In each finger of a mechanical hand a flat link ties the first bone to the fingertip, so that the tip curls as the finger bends. It turns on two parallel journals of 3.95 mm diameter, 34.0 mm apart. Each leaves 1.7 mm between a 5.5 mm shoulder and a 5 mm screw head. The link carries up to 20 N in push or pull. On the side towards the palm it must stay within 4 mm of the line between the journals, to leave room for the object held; on the other side there are 10 mm. The rig is wetted and dried with 50 °C air for 10,000 cycles, and twelve links are needed each year.

Stainless 304 stands the damp without a coating that would change the eyes. Sheet of 1.5 mm fits the 1.7 mm journals with 0.2 mm of side play. It is laser-cut, and the two eyes are reamed to 4 mm, so the link runs with 0.05 mm of play.

Each eye is 7 mm across, which leaves a 1.5 mm rim round the hole and gives both shoulder and screw head a face to run on. A 0.2 mm lead-in faces the shoulder.

The strip between them is 4.8 mm wide and bows away from the held object. After rounding at 26 mm radius its centre line stands 4.9 mm off the line of force. The bow costs bending, but little: 20 × 4.9 / (1.5 × 4.8²/6) = 17 MPa, plus 3 MPa of direct stress.

CAD program (build123d, mm):

```python
"""Coupler."""

from types import SimpleNamespace
from build123d import *

PLATE = 3
STRIP = 1.5
LEAD_IN, SMALL_LEAD_IN = 0.3, 0.2
PIVOT_D = 4
FINGER = SimpleNamespace(
    anchor=Vector(-9, -21), pip=Vector(-44, 7), root=Vector(-44, -2), dip=Vector(-37, -1), lug=Vector(6, 6), tip=Vector(-26, -5),
    rod=Vector(6, 10), stop=Vector(-9, -5), tail=Vector(13, 3), swing=(0, 42))
EYE_R = 3.5
LINK_W = 4.8
COUPLER_RISE = 7
COUPLER_R = 26
X = Vector(1, 0, 0)
Z = Vector(0, 0, 1)
FLIP = Rot(180, 0, 0)


def coupler_length(digit):
    return (digit.pip + digit.dip + digit.lug - digit.root).length


def reamed_holes(bores, lead_in=LEAD_IN):
    """Cuts reamed holes through the plate that is being built."""
    for at, d, side in bores:
        with Locations(Pos(at + Z * side) if side else Pos(at) * FLIP):
            CounterSinkHole(d / 2, d / 2 + lead_in, PLATE, counter_sink_angle=90)


def link_bores(length, bush_side):
    return [(X * x, PIVOT_D, bush_side) for x in (0, length)]


def link(length, bends, bush_side):
    """A strip that runs from an eye at the origin round its bends to an eye on the x axis."""
    with BuildPart() as strip:
        with BuildSketch():
            with BuildLine():
                FilletPolyline((0, 0), *[(x, y) for x, y, _ in bends], (length, 0), radius=[r for *_, r in bends])
                offset(amount=LINK_W / 2)
            make_face()
            with Locations((0, 0), (length, 0)):
                Circle(EYE_R)
        extrude(amount=STRIP, dir=Z)
        reamed_holes(link_bores(length, bush_side), SMALL_LEAD_IN)
    return strip.part


length = coupler_length(FINGER)

result = link(length, [(length / 2, -COUPLER_RISE, COUPLER_R)], bush_side=0)
```
